- Holds two liquid valves of a photoresist pump and ties its upper frame to its lower parts. The valves are fitted to it on the bench.
- Datum: x from the case's low end, y from mid-width, z from its base.
- Vent valve: mounting face y 17, M2.5 threads at x 234, z 111 and 122.
- Discharge valve, actuator down: mounting face z 51, M2.5 threads at y 7.5, x 228.5 and 239.5. Below that face it fills x 222.5 to 245.5, y -4 to 19.
- Pump foot: rear edge y 17, M3 thread at x 184, z 5. The case floor is at z 1.5.
- Port block: front face y 18.5, M3 threads at x 243.5, z 60 and 100.
- Upper frame's stay: front face y 18.5, x 222 to 235; M3 screws from behind at x 228.5, z 151 and 163. It passes on part of a 50 N downward tug.
- End panel: x 248.5.
- 1,000 a year, among solvent vapour.

The vent valve and pump foot end at y 17; the port block and stay begin at y 18.5. A flat plate of 1.5 mm sheet fills that gap and meets all four without packing. It is stainless steel 304, laser-cut with one fold, and resists the solvents.

- The discharge valve reaches y 19, through the plate's plane, so the upright stops at z 55 above it. A slanting brace goes round the valve, 0.5 mm clear of its side, and down to the pump foot.
- An ear, 19 mm wide, folds forward from the upright's lower edge and lies on the discharge valve's mounting face. Its two plain 2.9 mm holes take the screws from above.
- The brace has a 4.4 x 3.4 mm slot. It gives the M3 screw 0.7 mm either way along x, because the port block's two screws already fix the bracket there.
- The stay's screws go into clinch nuts in 4.2 mm holes, as the sheet itself would hold only three M3 threads.

The part in CadQuery (millimetres):

```python
"""Valve bracket. The discharge valve hangs from its ear, actuator down, so that the way out of its bowl is at the top."""

import cadquery as cq

FRAME_T = 1.5
BEND_R = 1.5
STEP_R = 2
STAY_X = (222, 235)
STAY_SCREW_Z = (151, 163)
CLEAR = {2: 2.4, 2.5: 2.9, 3: 3.4, 4: 4.5}
CLINCH_HOLE = 4.2
SINK_D = {2.5: 5.5, 3: 6.3}
SINK_HOLE = {2.5: 3, 3: 3.8}
DRAIN_TIP = (270.5, 7.5, 116.5)
OUT_TIP = (267, 7.5, 41.5)
VALVE_X = 234
VALVE_UNDER = 6.5
BASE_T = 3
BASE_SCREW_PITCH = 11
BRACKET_Y = DRAIN_TIP[1] + VALVE_UNDER + BASE_T
BRACKET_END_X, BRACKET_Z, BRACKET_SHOULDER_Z = 248, (1.8, 169), 128
EAR_W, EAR_TIP_Y, EAR_ROOT_Z, EAR_Z = 19, 2, 55, OUT_TIP[2] + VALVE_UNDER + BASE_T
BRACKET_SCREWS = [(243.5, 60), (243.5, 100)]
BRACE_TOE, BRACE_HEEL_X, BRACE_ROOT_Z, BRACE_SCREW_X, BRACE_SLOT_L = (179.5, 10), 192, (42, 68), 184, 4.4
FOOT_T = 7


def bracket_outline():
    """An upright for the valves and the upper frame, and a brace down to the pump's foot."""
    (low, high), (left, right) = BRACKET_Z, STAY_X
    corners = [
        (BRACE_TOE[0], low), (BRACE_HEEL_X, low), (left, BRACE_ROOT_Z[0]), (left, EAR_ROOT_Z),
        (BRACKET_END_X, EAR_ROOT_Z), (BRACKET_END_X, BRACKET_SHOULDER_Z),
        (right, high), (left, high), (left, BRACE_ROOT_Z[1]), BRACE_TOE,
    ]
    return cq.Sketch().polygon(corners + corners[:1]).vertices().fillet(STEP_R)


plate = cq.Workplane("XZ", origin=(0, BRACKET_Y, 0)).placeSketch(bracket_outline()).extrude(-FRAME_T)

back_y = BRACKET_Y + FRAME_T
ear_top = EAR_Z + FRAME_T
bend_y, bend_z = BRACKET_Y - BEND_R, ear_top + BEND_R
ear = (
    cq.Workplane("YZ", origin=(VALVE_X, 0, 0))
    .moveTo(BRACKET_Y, EAR_ROOT_Z)
    .lineTo(BRACKET_Y, bend_z)
    .tangentArcPoint((bend_y, ear_top), relative=False)
    .lineTo(EAR_TIP_Y, ear_top)
    .lineTo(EAR_TIP_Y, EAR_Z)
    .lineTo(bend_y, EAR_Z)
    .tangentArcPoint((back_y, bend_z), relative=False)
    .lineTo(back_y, EAR_ROOT_Z)
    .close()
    .extrude(EAR_W / 2, both=True)
)
bracket = plate.union(ear)

# Holes in the upright and the brace, from the back; points are (z, x)
back = cq.Plane(origin=(0, back_y, 0), xDir=(0, 0, 1), normal=(0, 1, 0))
bracket = (
    bracket
    .copyWorkplane(cq.Workplane(back))
    .pushPoints([(z, x) for x, z in BRACKET_SCREWS])
    .hole(CLEAR[3])
    .copyWorkplane(cq.Workplane(back))
    .pushPoints([(FOOT_T / 2 + FRAME_T, BRACE_SCREW_X)])
    .slot2D(BRACE_SLOT_L, CLEAR[3], 90)
    .cutBlind(-FRAME_T)
    .copyWorkplane(cq.Workplane(back))
    .pushPoints([(DRAIN_TIP[2] + side * BASE_SCREW_PITCH / 2, VALVE_X) for side in (-1, 1)])
    .cskHole(SINK_HOLE[2.5], SINK_D[2.5], 90)
    .copyWorkplane(cq.Workplane(back))
    .pushPoints([(z, sum(STAY_X) / 2) for z in STAY_SCREW_Z])
    .hole(CLINCH_HOLE)
)

# The discharge valve's screws in the ear
bracket = (
    bracket
    .copyWorkplane(cq.Workplane("XY", origin=(VALVE_X, OUT_TIP[1], ear_top)))
    .rarray(BASE_SCREW_PITCH, 1, 2, 1)
    .hole(CLEAR[2.5], FRAME_T)
)

result = bracket
```
